A lid closes the top of a lifting robot's body, under its deck: 300 a year, removable, as light as is sensible. Positions are from the robot's centre, to its left then rearward.

It lies on the walls below, whose outline runs through (±100, -370), (±320, -66), (±320, 66) and (±130, 315). M4 screws go into nuts at (±226, -137), (±133, -264), (±235, 119.5) and (±155, 224), on welded sheet that may be half a millimetre out. Twelve 28 mm columns slide through at (±140, ±200), (±120, ±45) and (±160, ±45).

Grease nipples sit below (±69, ±136) and (-20, -112); a gun's nose needs 24 mm. A cloth bellows is taped on top, within (±88, -335), (±285, ±108) and (±110, 290). With the deck on its lower stop there are 27 mm above the walls, and 25 of them must stay free for fingers. The lid bears only the cloth.

Nothing heavy rests here, so weight and a flat shape decide. A 2 mm sheet of 5052 weighs about 1.8 kg, where steel would be 5.2. Two millimetres is also all the height there is if 25 are to stay free under the deck. It is laser-cut with no bends.

The outline follows the walls at front and rear, but its straight flanks run to 120 each way, so it overhangs the slanted walls by about 33 mm at most. Corners are rounded 3.

The column holes are 34 mm, which leaves 3 mm round each moving column. Five 26 mm holes let the grease gun through, so lubrication does not mean taking the lid off. The screw holes are 5.5 for M4 and take up what the welded walls are out of place.

Hands reach these edges, so they are brushed to a 0.3 break, and the sheet is painted.

CAD program (CadQuery, mm):

```python
"""Tier cover."""

import math
import cadquery as cq

BODY_W = 640
FLANK = 65  # half the length of the body's straight flank; the slanted walls start 1 beyond it
NOSE = (100, -370)  # front corner of the upper tier
TAIL = (130, 315)  # rear corner of the upper tier
TAB_SCREW = 35
TAB_SHARES = (0.3, 0.72)
COVER_T, COVER_FLANK = 2, 120
GREASE_WAY = 26
COLUMN_AT, COLUMN_GROUP = (140, 200), (20, 45)
MODULE = 2
CENTRAL_TEETH = 114
SCREW_AT = (102, 136)  # 170 from the middle, the centre distance of 114 and 56 teeth
NUT_FLAT = 25
GEAR_NIPPLE_ANGLE, NIPPLE_REACH = -100, 8  # over the central gear's teeth; from an angled nipple's seat to its head
COLUMN_D = 28
CLEAR = {3: 3.4, 4: 4.5, 5: 5.5, 6: 6.6, 8: 9, 10: 11}
EDGE_BREAK = 0.3  # where a hand meets a cut edge; sheets that are too large for the tumbler are brushed at the bench


def four(x, y):
    return [(-x, -y), (x, -y), (-x, y), (x, y)]


def polar(radius, angle):
    return (radius * math.cos(math.radians(angle)), radius * math.sin(math.radians(angle)))


def shifted(places, by):
    return [(x + u, y + v) for x, y in places for u, v in by]


def both_sides(half):
    """The whole outline, anticlockwise, from its half at +x."""
    return [*half, *[(-x, y) for x, y in reversed(half)]]


def on_wall(a, b, share, inward):
    """A point at a share of the tier's wall from a to b, moved inward from it."""
    dx, dy = b[0] - a[0], b[1] - a[1]
    length = math.hypot(dx, dy)
    return (a[0] + dx * share - dy / length * inward, a[1] + dy * share + dx / length * inward)


def tab_screws(wall, shares=TAB_SHARES):
    return [
        p
        for share in shares
        for p in (on_wall(*wall[:2], share, TAB_SCREW), on_wall(*wall[2:], 1 - share, TAB_SCREW))
    ]


FRONT_WALL = [(-BODY_W / 2, -FLANK - 1), (-NOSE[0], NOSE[1]), NOSE, (BODY_W / 2, -FLANK - 1)]
REAR_WALL = [(BODY_W / 2, FLANK + 1), TAIL, (-TAIL[0], TAIL[1]), (-BODY_W / 2, FLANK + 1)]
COVER_SCREWS = tab_screws(FRONT_WALL) + tab_screws(REAR_WALL)
DECK_SCREWS = four(*COLUMN_AT) + shifted([(-COLUMN_AT[0], 0), (COLUMN_AT[0], 0)], four(*COLUMN_GROUP))
GEAR_NIPPLE_AT = polar(MODULE * CENTRAL_TEETH / 2, GEAR_NIPPLE_ANGLE)
GREASE_WAYS = [*four(SCREW_AT[0] - NUT_FLAT - NIPPLE_REACH, SCREW_AT[1]), GEAR_NIPPLE_AT]
brushed = True

cover = (
    cq.Workplane("XY")
    .polyline(both_sides([NOSE, (BODY_W / 2, -COVER_FLANK), (BODY_W / 2, COVER_FLANK), TAIL]))
    .close()
    .extrude(COVER_T)
    .edges("|Z")
    .fillet(3)
    .pushPoints(DECK_SCREWS)
    .circle((COLUMN_D + 6) / 2)
    .cutBlind(COVER_T)
    .pushPoints(GREASE_WAYS)
    .circle(GREASE_WAY / 2)
    .cutBlind(COVER_T)
)
if brushed:
    cover = cover.faces("|Z").edges().chamfer(EDGE_BREAK)

# the screw holes keep their sharp edges
cover = cover.pushPoints(COVER_SCREWS).circle(CLEAR[5] / 2).cutBlind(COVER_T)

result = cover
```
